At the bottom of a twin-chain ingot elevator, one shaft takes the drive and turns both chains. From its middle, bearing rings with 30 mm bores sit between 309 and 347 mm on each side, and the frame ends at 350 mm. Two chain sprockets run at 165 mm, one a side, with keys centred at 180 mm. The drive sprocket runs at 235 mm on one side, with its key centred at 250 mm. All have 30 mm bores and take keys of 8 × 7 × 28. Torque is limited to 80 N m. The drive chain then pulls 2.0 kN, 32° above level, and a jammed elevator chain 1.5 kN upwards on one sprocket. The yearly need is 40.

With every bore at 30 mm, plain bright C45 bar of that size does the job without turned steps. It is sawn to 694 mm, flush with the outer faces of the bearing rings, and chamfered 0.5 mm so that the rings slide on.

The worst bending is at the sprocket beside the drive, when that chain jams. The opposite bearing then carries 0.58 kN at 490 mm, which is 283 N m. The keyseat leaves a section modulus of about 2,290 mm³, so the stress is 124 MPa, well below the yield of bright C45, which is over 300 MPa.

Three keyseats, 8 mm wide, 28 mm long and 4 mm deep, are milled in one line, so the bar stays in one clamping.

CAD program (FreeCAD, mm):

```python
"""Foot shaft."""

import FreeCAD as App
import Part
from FreeCAD import Vector

LEAD_IN = 0.5
ELEVATOR_Y = 165
DRIVE_CHAIN_Y = 235
SHAFT_D, KEY, KEYSEAT, HUB_LENGTH, HUB_SCREW = 30, (8, 7, 28), 4, 35, 20
FOOT_SHAFT = 694


def slot(z, length, width, limits):
    """A slot along the z axis, centred at z, between two limits along y."""
    r = width / 2
    half = length / 2 - r
    y = min(limits)
    a, b = Vector(-r, y, z - half), Vector(-r, y, z + half)
    c, d = Vector(r, y, z + half), Vector(r, y, z - half)
    outline = Part.Wire([
        Part.LineSegment(a, b).toShape(),
        Part.Arc(b, Vector(0, y, z + length / 2), c).toShape(),
        Part.LineSegment(c, d).toShape(),
        Part.Arc(d, Vector(0, y, z - length / 2), a).toShape(),
    ])
    return Part.Face(outline).extrude(Vector(0, abs(limits[1] - limits[0]), 0))


HUB_KEY = ELEVATOR_Y + HUB_LENGTH - HUB_SCREW
FOOT_KEYS = (-HUB_KEY, HUB_KEY, -DRIVE_CHAIN_Y - HUB_LENGTH + HUB_SCREW)
length = FOOT_SHAFT
keys = FOOT_KEYS

piece = Part.makeCylinder(SHAFT_D / 2, length, Vector(0, 0, -length / 2))
piece = piece.makeChamfer(LEAD_IN, [e for e in piece.Edges if isinstance(e.Curve, Part.Circle)])
piece = piece.cut([slot(z, KEY[2], KEY[0], (SHAFT_D / 2 - KEYSEAT, SHAFT_D)) for z in keys])

result = piece
Part.show(result)
```
